A coin cell in a gauge needs a connection from its negative face to the circuit board, pressing with about 1 N. That face is 17.6 mm across and lies 1.3 mm above the board, its centre 8.25 mm from a 1.5 mm soldering hole through the 1.6 mm board. The cell slides in from the hole's side in a tray, whose slot leaves 5.0 mm of width over the contact; 30,000 are needed a year, for repeated cell changes and under 1 mA.

A leaf that rises in the direction of the sliding cell is simply pressed down by it, so the long end points away from the hole. The part is a strip of phosphor bronze, 0.3 x 3 mm, cut and bent in a progressive die and then nickel plated.

- The leaf is 11.6 mm long. It stands at 5 degrees under the cell and 4 degrees higher when free, so its end moves 0.81 mm.
- Its stiffness is 3 x 110,000 x 0.00675 / 11.6³ = 1.43 N/mm, which gives 1.15 N. The root sees about 300 MPa, so the strip must be of spring temper.
- The last 1.6 mm slopes down at 20 degrees, so a rounded crest touches the cell and not a cut edge.
- A flat foot, 2.5 mm long, is soldered to the board. Behind it a leg 1 mm wide goes down through the hole, so that the solder pad alone doesn't take the pull.

The model, in CadQuery:

```python
"""Minus contact. As it sits under the cell; free, its leaf stands 4 degrees higher. It presses 1.1 N.
Its origin is on the board's top, at the leaf's root; the soldering hole's centre is at y = 3.55."""

from math import cos, radians, sin
import cadquery as cq

STRIP_T, STRIP_R = 0.3, 0.9  # contact strip and its bends
FOOT_L = 2.5
FOOT_W = 3
LEG_W = 1
LEG_L = 2.1
LEG_NECK = 1.4
MINUS_LEAF = 11.6
MINUS_ANGLE = 5
MINUS_TIP = 1.6
TIP_ANGLE = 20


def bent_strip(line, thickness, radius, width):
    """Strip along a middle line of (y, z) corners."""
    corners = [cq.Vector(0, y, z) for y, z in line]
    middle = cq.Wire.makePolygon(corners).fillet(radius + thickness / 2)
    return (
        cq.Workplane("XZ", origin=corners[0].toTuple())
        .rect(width, thickness)
        .sweep(cq.Workplane(obj=middle))
    )


def leg(foot):
    """From a foot of this length, down through the board."""
    return bent_strip([(foot, STRIP_T / 2), (foot + LEG_NECK, STRIP_T / 2), (foot + LEG_NECK, -LEG_L)], STRIP_T, STRIP_R, LEG_W)


crest = (-MINUS_LEAF * cos(radians(MINUS_ANGLE)), STRIP_T / 2 + MINUS_LEAF * sin(radians(MINUS_ANGLE)))
tip = (crest[0] - MINUS_TIP * cos(radians(TIP_ANGLE)), crest[1] - MINUS_TIP * sin(radians(TIP_ANGLE)))
contact = bent_strip([(FOOT_L, STRIP_T / 2), (0, STRIP_T / 2), crest, tip], STRIP_T, STRIP_R, FOOT_W).union(leg(FOOT_L))

result = contact
```
